A viscometer used beside open beakers needs a front panel that splashes cannot enter. This part covers the display, a signal lamp and seven keys. Positions are across from the panel's centre line and up from its lower edge.
- Recess: flat, at least 59 mm wide and 99 mm long.
- Double-sided tape, 0.1 mm thick, lies between the part and the panel. It is cut away over the display, lamp and keys.
- Display: glass 55 × 40 mm, level with the panel, centred 69 mm up. It must be readable, and so must the green lamp at (-24.5, 20).
- Key plungers: 3 mm across, 0.5 mm proud of the panel, at (±16.3, 12.5), (±16.3, 33.5), (0, 7.5), (0, 23) and (0, 38.5). Each moves 0.25 mm and clicks at 1.6 N.
- Finger force on a key: at most 5 N. Keys must be found by touch.
- Wiped with water and ethanol.
- 1,500 a year.

Any hole or joint in the face would let liquid reach the electronics. I therefore cover display, lamp and keys with one unbroken film. Clear PETG lets both lights through, bends under a finger and takes an embossed shape when pressed hot.

The film is 58.5 × 98 mm, so it drops into the recess with at least 0.25 mm at each side. It is 0.28 mm thick.

Each key is a raised square of 11.5 mm, 0.5 mm high, which a finger can find without looking. With the tape beneath, its underside lies 0.6 mm above the panel and the plunger's top 0.5 mm. The 0.1 mm between them keeps the film from resting on the switch. A full press is then 0.1 + 0.25 = 0.35 mm, so the key still stands 0.15 mm proud and is not pushed inside out.

The sides of the squares slope at 45°, which lets the film stretch evenly over the tool and leaves no sharp corner to hold dirt. Below the lowest key 1.25 mm of flat film remains for the tape.

CAD program (build123d, mm):

```python
"""Keypad. One unbroken film over display, lamp and keys."""

from build123d import *

FILM_W = 58.5
FILM_H = 98
FILM_R = 0.5
FILM_EDGE = 0.5
FILM_T = 0.28
KEY_W = 11.5
KEY_R = 1.8
KEY_H = 0.5
KEYS = [(-16.3, 12.5), (0, 7.5), (16.3, 12.5), (0, 23), (-16.3, 33.5), (0, 38.5), (16.3, 33.5)]


def film_outline():
    with BuildSketch() as outline:
        with Locations((0, FILM_EDGE + FILM_H / 2)):
            RectangleRounded(FILM_W, FILM_H, FILM_R)
    return outline.sketch


def film(depth, lift):
    """A slab under the keypad's face, with the keys standing on it."""
    with BuildPart() as slab:
        with BuildSketch(Plane.XY.offset(lift)):
            add(film_outline())
        extrude(amount=-depth)
        with BuildSketch(Plane.XY.offset(lift)):
            with Locations(*KEYS):
                RectangleRounded(KEY_W, KEY_W, KEY_R)
        extrude(amount=KEY_H, taper=45)
    return slab.part


with BuildPart() as keypad:
    add(film(FILM_T, FILM_T))
    add(film(FILM_T, 0), mode=Mode.SUBTRACT)

result = keypad.part
```
